Two of these hold a hand-turned lead screw endwise in its end block, one on each side of a web. Each takes the thrust in one direction.

- Needed: 4,000 a year, two per module.
- Screw: Tr10x2 right hand, 9.95 mm over the crests, threaded at both places.
- Running face: a plastic bush flange, 18 mm outside, 10 mm bore.
- Room: a round recess of 26 mm, 10 mm deep from the flange to the block's face. On the inner side, the carriage comes up to that face.
- Setting: at any point along the thread, to leave 0.1 mm of end play for the pair; it must then stay put.
- Access to the inner one: only a 5.5 mm hole, square to the screw. Its centreline passes 8.5 mm beside the screw's axis and 4.05 mm from the flange.
- Load: 700 N. Friction at the flange then turns the collar with 700 N × 7 mm × 0.15 = 0.74 Nm.
- Dry and dusty, without lubricant.

End play has to be set freely and then held, so the collar screws along the thread and is pinched there. It is turned from 42CrMo4, 24 mm across and 8 mm long, then cross-drilled, slit and blackened.

A 1.5 mm slit crosses the bore and leaves a 1.5 mm hinge. The alloy steel lets this hinge flex without taking a set. The inside thread is only 10 mm at its root, so closing it by 0.05 mm grips the screw's crests.

An M3 cap screw crosses the slit 8.5 mm from the axis and 4 mm from the running face, in line with the key hole. With 1 kN in it, each half presses with about 1,000 × 19.75 / 11.25 = 1,760 N. At a friction of 0.15 that holds 2 × 0.15 × 1,760 × 5 mm = 2.6 Nm, against 0.74 Nm. The sunk seat keeps the head within 12.6 mm of the axis, inside the 13 mm recess radius.

The running face carries 700 / 155 mm² = 4.5 MPa.

The part in CadQuery (millimetres):

```python
"""Thrust collar."""

from math import radians, tan
import cadquery as cq

CLEAR = {3: 3.4, 4: 4.5, 5: 5.5, 6: 6.6}  # clearance holes, ISO 273
STROKE = 50
BLOCK_L = 30
EDGE = 0.5
FRAME_L = 3 * BLOCK_L + STROKE
SLIT = 1.5
FIT = 0.05
RECESS_DEPTH = 11
BREAK = 0.3
BUSH_T = 1
SCREW_D = 10
LEAD = 2
ROOT_D = 7.5
FLANK = 15
MINOR_D = 8
MOUTH_D = 10.6
THREAD_DEPTH = (SCREW_D - ROOT_D) / 2
COLLAR_D, COLLAR_L, COLLAR_HINGE = 24, 8, 1.5
COLLAR_ROOT_W = 0.8  # its thread is only as deep as the screw is thick, so that it grips the crests
COLLAR_SCREW_D = 3
COLLAR_ARM = 8.5
COLLAR_SEAT = 2.75
COLLAR_BORE = 6
COLLAR_X = BLOCK_L / 2 - RECESS_DEPTH + BUSH_T + FIT + COLLAR_L / 2  # from the middle of the thrust block


def thread_turn(root_d, root_w, way):
    """One turn of the Tr10x2 groove, which opens outward (way 1) or inward (-1)."""
    root, rise = root_d / 2, THREAD_DEPTH + EDGE
    mouth = root_w / 2 + rise * tan(radians(FLANK))
    helix = cq.Workplane(obj=cq.Wire.makeHelix(LEAD, LEAD, root))
    return (
        cq.Workplane("XZ")
        .polyline([(root, root_w / 2), (root, -root_w / 2), (root + way * rise, -mouth), (root + way * rise, mouth)])
        .close()
        .sweep(helix, isFrenet=True)
    )


def thread_phase(x):
    """How far beyond x the screw's next crest stands upward."""
    return (LEAD / 2 - x) % LEAD


def threaded(blank, x, length, root_d, root_w):
    """The blank with an inside Tr10x2 that meshes with the screw at x."""
    turn, turns = thread_turn(root_d, root_w, -1), int(length / LEAD / 2) + 2
    bore = cq.Workplane("XY").cylinder(length, MINOR_D / 2).rotate((0, 0, 0), (0, 0, 1), 90)
    grooves = [turn.translate((0, 0, thread_phase(x) + k * LEAD)).val() for k in range(-turns, turns)]
    return cq.Workplane(obj=blank.cut(bore).val().cut(*grooves).clean())


def countersunk(blank, length):
    """The blank with both mouths of its thread opened to beyond the root."""
    cone = cq.Solid.makeCone(0, MOUTH_D / 2, MOUTH_D / 2, pnt=cq.Vector(0, 0, length / 2 - MOUTH_D / 2))
    mouth = cq.Workplane(obj=cone).rotate((0, 0, 0), (0, 0, 1), 45)
    return blank.cut(mouth).cut(mouth.rotate((0, 0, 0), (1, 0, 0), 180))


THRUST_X = FRAME_L - BLOCK_L / 2

collar = (
    cq.Workplane("XY")
    .cylinder(COLLAR_L, COLLAR_D / 2)
    .edges("%CIRCLE")
    .chamfer(BREAK)
    .cut(cq.Workplane("XY").box(SLIT, COLLAR_D, COLLAR_L).translate((0, -COLLAR_HINGE, 0)))
)
seat = (
    cq.Workplane("YZ", origin=(COLLAR_SEAT, 0, 0))
    .center(-COLLAR_D / 2, 0)
    .slot2D(COLLAR_D - 2 * COLLAR_ARM + COLLAR_BORE, COLLAR_BORE)
    .extrude(COLLAR_D)
)
clearance = cq.Workplane("YZ").center(-COLLAR_ARM, 0).circle(CLEAR[COLLAR_SCREW_D] / 2).extrude(COLLAR_SEAT)
screw = cq.Workplane("YZ").center(-COLLAR_ARM, 0).circle(COLLAR_SCREW_D / 2).extrude(COLLAR_D, both=True)
collar = collar.cut(seat).cut(clearance).cut(screw)

result = threaded(countersunk(collar, COLLAR_L), THRUST_X - COLLAR_X, COLLAR_L, SCREW_D, COLLAR_ROOT_W)
```
